- This ring closes the gap between a robot's round chassis and the light ring near the floor. It also carries a rubbing strip.
- Heights are from the floor, radii from the robot's centre.
- Chassis: steel disc of 231 mm radius, underside at 85 mm, six M4 threads at 220 mm radius, every 60 degrees, the first 30 degrees from the wheels' axle.
- Drive wheels: one at each side, in an opening 177 mm long that cuts through the chassis edge. The tyres reach 225.4 mm radius at the height of the chassis underside.
- Light ring: its spigot, 237.9 mm in radius, rises from 52 to 58 mm and is bonded in.
- Rubbing strip: self-adhesive, 61 to 76 mm high, its back at 236 mm radius.
- Outer shell: starts at 76.5 mm, inside radius 238 mm.
- Castor plates reach 225 mm radius under the chassis, but not near the threads.
- Nothing may stand beyond 242 mm.
- Load: 200 N sideways when the robot pushes against a wall.
- Indoors, wet mopping. 2,000 a year.

A ring of 482 mm with several steps, needed 2,000 times a year, suits moulded ABS. Every step narrows upward, inside and out, so the mould opens straight with no slides.

The lowest step is a visible lip of 241 mm radius. Its inner face, at 238 mm, takes the light ring's spigot with 0.1 mm for the bond. Above it the wall steps in to 236 mm, which gives the rubbing strip a seat and a shoulder to stand on. The wall continues up to 85 mm, behind the outer shell's lower edge, and hides the joint.

At the top a 3 mm ledge lies under the chassis edge. Across the two wheel openings it has no chassis above it, and its inner edge, at 228 mm, passes 2.6 mm outside the tyres. It widens into six lugs, 20 mm wide, only where the threads are, so the castor plates keep their room. The holes are 5.5 mm for M4, which leaves 0.75 mm all round for moulding tolerance. The 200 N push is 33 N a screw, carried by friction under the clamped lugs.

The part in FreeCAD (millimetres):

```python
"""Skirt ring."""

import math
import FreeCAD as App
import Part
from FreeCAD import Vector

WALL = 3
CLEAR = {3: 3.4, 4: 4.5, 5: 5.5, 6: 6.6, 8: 9}  # ISO 273 medium


def polar(r, angle, centre=(0, 0)):
    return centre[0] + r * math.cos(math.radians(angle)), centre[1] + r * math.sin(math.radians(angle))


CASTOR_H = 85
SKIRT_SCREWS = [polar(220, 30 + 60 * k) for k in range(6)]
LIP_Z = 52
BAND_Z = 61
BASE_R, BAND_R, SKIRT_LEDGE_R = 241, 236, 228


def ring(profile):
    """A profile of (radius, height) corners turned about z."""
    points = [Vector(r, 0, z) for r, z in profile]
    face = Part.Face(Part.makePolygon(points + points[:1]))
    return face.revolve(Vector(0, 0, 0), Vector(0, 0, 1), 360)


ledge, step = CASTOR_H - WALL, BAND_Z - WALL
part = ring([(BASE_R, LIP_Z), (BASE_R - 0.2, BAND_Z - 0.6), (BASE_R - 0.8, BAND_Z), (BAND_R, BAND_Z), (BAND_R - 0.3, CASTOR_H - 0.8), (BAND_R - 1.1, CASTOR_H), (SKIRT_LEDGE_R, CASTOR_H), (SKIRT_LEDGE_R, ledge),
             (BAND_R - WALL - 0.3, ledge), (BAND_R - WALL, step), (BASE_R - WALL - 0.1, step), (BASE_R - WALL, LIP_Z)])
part = part.rotated(Vector(0, 0, 0), Vector(0, 0, 1), 30)  # the seam lies within a lug

# lugs under the chassis
lug = Part.makeBox(19, 20, WALL, Vector(2 - 19 / 2, -20 / 2, 0))
lug = lug.makeFillet(3, [e for e in lug.Edges if e.BoundBox.ZLength > WALL / 2])
lug = lug.cut(Part.makeCylinder(CLEAR[5] / 2, WALL + 2, Vector(0, 0, -1)))
lugs = []
for x, y in SKIRT_SCREWS:
    turn = App.Rotation(Vector(0, 0, 1), math.degrees(math.atan2(y, x)))
    lugs.append(lug.transformed(App.Placement(Vector(x, y, ledge), turn).toMatrix()))

result = part.multiFuse(lugs).removeSplitter()
Part.show(result)
```
